- Barrel and base of a small air clamp. Datum: base z = 0, piston axis x = y = 0.
- Piston: 32 H8 bore. Its seal measures 32.5 mm when free.
- Covers: 33.9 mm flanges, 4.2 mm thick, with O-rings. Inner faces at z = 8.4 and 51.1; each is held by a DIN 472 34 × 1.5 circlip.
- Fixture: M6 screws from below at x, y = ±17.
- Bracket on top, z = 59.5: two 8.8 mm spigots, 1.5 mm long, at x = −17, y = ±17. Their M6 screws reach 15 mm down and share 1,164 N upward.
- Back (+x): two G1/8 ports, ISO 16030, with a 15 mm sealing face and 7.4 mm of full thread.
- Switches: 4 mm round, and rail type (slot mouth 6, inside 7.2, depth 4 mm).
- Air 1 MPa, proof 1.5; chips and oil.
- Room: 55 mm wide, 60 mm deep.
- 1,500 a year.

Slots and port face run the full height, so one extrusion die forms them all. Each length is sawn, bored, drilled, honed and hard anodised.

The section is 46 mm square with 4 mm corner chamfers. That leaves about 1.2 mm outside each 9 mm counterbore; 44 mm would break through. The counterbores are 7 mm deep, which locates the spigots and leaves the bracket screws 8 mm of thread.

A rear rib reaches x = 29, because a port 10.4 mm deep doesn't fit in the 6 mm of plain wall outside the cover seat. The rib is extruded 0.5 mm proud and milled flat for the port seals.

Each port's 2.5 mm airway opens into a 32.8 mm relief. The free piston seal passes it untouched, then meets a 20° ramp into the bore. Similar ramps lead the cover O-rings in at the mouth and past the circlip groove.

The thinnest wall round the bore, about 0.85 mm, lies between the edge of a port's floor and that groove. A rail slot leaves 1.15 mm.

The model, in CadQuery:

```python
"""Body."""

import math
import cadquery as cq

BORE = 32
LEAD_IN = 0.3  # chamfer at the mouths of the counterbores
RAMP_ANGLE = 20  # of each edge in the body that squeezes a seal on its way in
BODY_W, BODY_H = 46, 59.5
CORNER, CORNER_R, DIE_R = 4, 1, 0.4  # chamfer of the long edges, its blend, least radius of the profile
RIB_X, RIB_ROOT_W, RIB_W = 29, 16.4, 15  # port rib on the back
RIB_STOCK = 0.5  # milled off the rib, which leaves the 15 mm sealing face of ISO 16030
SLOT_MOUTH, SLOT_LIP, SLOT_W, SLOT_DEPTH = 6, 1, 7.2, 4  # switch slots in three faces
ROUND_SLOT_D, ROUND_SLOT_MOUTH, ROUND_SLOT_X = 4.2, 3.2, 20.4  # C-slots for 4 mm round switches, beside the rib
HOLE_PITCH = 34  # mounting face: four M6 on a 34 mm square
MOUNT_THREAD, MOUNT_CORE, MOUNT_THREAD_DEPTH = 6, 5.1, 10
COUNTERBORE_D, COUNTERBORE_DEPTH = 9, 7
RECESS_D, RECESS_RAMP = 34, 0.4  # seat of a cover in each end, with a ramp at its mouth and another behind the circlip groove
RECESS_DEPTH = 8.4
RING_EDGE, RING_GROOVE_D, RING_GROOVE_W = 2.6, 35.7, 1.6  # edge and groove for a DIN 472 circlip 34 x 1.5
HONED_D = BORE + 0.03  # H8 once it is hard anodised
RELIEF_D, RELIEF_DEPTH = 32.8, 10.4  # wider than the piston seal, which passes the airway untouched
PORT_FROM_END = 9
PORT_THREAD = 9.73
PORT_CORE = 8.8
PORT_THREAD_DEPTH, PORT_DEPTH = 9, 10.4  # a bottoming tap leaves 7.6 of full thread; ISO 16030 asks for 7.4
AIRWAY_D = 2.5  # from each port into the relief
CORNER_HOLES = [(x * HOLE_PITCH / 2, y * HOLE_PITCH / 2) for x in (-1, 1) for y in (-1, 1)]
PORT_HEIGHTS = (PORT_FROM_END, BODY_H - PORT_FROM_END)


def turned(end):
    """Revolves an outline of (radius, z) about z, the same from both ends of the body."""
    outline = end + [(x, BODY_H - z) for x, z in reversed(end)]
    return cq.Workplane("XZ").polyline(outline).close().revolve(360, (0, 0, 0), (0, 1, 0))


def ramp_length(rise):
    return rise / math.tan(math.radians(RAMP_ANGLE))


def body_profile():
    """The section as extruded."""
    half, undercut, rib = BODY_W / 2, (SLOT_W - SLOT_MOUTH) / 2, RIB_X + RIB_STOCK
    slot_side = [
        (half + 1, SLOT_MOUTH / 2),
        (half - SLOT_LIP, SLOT_MOUTH / 2),
        (half - SLOT_LIP - undercut, SLOT_W / 2),
        (half - SLOT_DEPTH, SLOT_W / 2),
    ]
    slot = slot_side + [(x, -y) for x, y in reversed(slot_side)] + slot_side[:1]
    rib_outline = [
        (half, -RIB_ROOT_W / 2),
        (rib, -RIB_W / 2),
        (rib, RIB_W / 2),
        (half, RIB_ROOT_W / 2),
        (half, -RIB_ROOT_W / 2),
    ]
    round_slot_y = (RIB_ROOT_W + ROUND_SLOT_MOUTH) / 2
    mouth_x = (half + ROUND_SLOT_X) / 2
    return (
        cq.Sketch()
        .rect(BODY_W, BODY_W)
        .vertices()
        .chamfer(CORNER)
        .reset()
        .vertices()
        .fillet(CORNER_R)
        .reset()
        .polygon(rib_outline)
        .push([cq.Location((0, 0, 0), (0, 0, 1), angle) for angle in (90, 180, 270)])
        .polygon(slot, mode="s")
        .reset()
        .push([(ROUND_SLOT_X, round_slot_y), (ROUND_SLOT_X, -round_slot_y)])
        .circle(ROUND_SLOT_D / 2, mode="s")
        .reset()
        .push([(mouth_x, round_slot_y), (mouth_x, -round_slot_y)])
        .rect(half - ROUND_SLOT_X, ROUND_SLOT_MOUTH, mode="s")
        .reset()
        .clean()
        .vertices()
        .filter(lambda v: min(abs(v.Center().x), abs(v.Center().y)) < RIB_ROOT_W)
        .fillet(DIE_R)
        .reset()
    )


body = cq.Workplane("XY").placeSketch(body_profile()).extrude(BODY_H)
body = body.cut(
    cq.Workplane("YZ", origin=(RIB_X, 0, 0)).rect(BODY_W, 3 * BODY_H).extrude(2 * RIB_STOCK)
)

# Bore, with a circlip groove, a cover seat and a relief at each end
r, relief, seat, groove = HONED_D / 2, RELIEF_D / 2, RECESS_D / 2, RING_GROOVE_D / 2
behind, ramp = RING_EDGE + RING_GROOVE_W, ramp_length(RECESS_RAMP)
bore = turned([
    (0, 0),
    (seat + RECESS_RAMP, 0),
    (seat, ramp),
    (seat, RING_EDGE),
    (groove, RING_EDGE),
    (groove, behind),
    (seat + RECESS_RAMP, behind),
    (seat, behind + ramp),
    (seat, RECESS_DEPTH),
    (relief, RECESS_DEPTH),
    (relief, RELIEF_DEPTH),
    (r, RELIEF_DEPTH + ramp_length(relief - r)),
])
body = body.cut(bore)

# Mounting holes, counterbored and tapped from both ends
mount = turned([
    (0, 0),
    (COUNTERBORE_D / 2 + LEAD_IN, 0),
    (COUNTERBORE_D / 2, LEAD_IN),
    (COUNTERBORE_D / 2, COUNTERBORE_DEPTH),
    (MOUNT_THREAD / 2, COUNTERBORE_DEPTH),
    (MOUNT_THREAD / 2, COUNTERBORE_DEPTH + MOUNT_THREAD_DEPTH),
    (MOUNT_CORE / 2, COUNTERBORE_DEPTH + MOUNT_THREAD_DEPTH),
])
for x, y in CORNER_HOLES:
    body = body.cut(mount.translate((x, y, 0)))

# Ports: the lower one clamps, the upper one opens
for diameter, depth in ((PORT_THREAD, PORT_THREAD_DEPTH), (PORT_CORE, PORT_DEPTH), (AIRWAY_D, RIB_X)):
    body = body.cut(
        cq.Workplane("YZ", origin=(RIB_X, 0, 0))
        .pushPoints([(0, z) for z in PORT_HEIGHTS])
        .circle(diameter / 2)
        .extrude(-depth)
    )

result = body
```
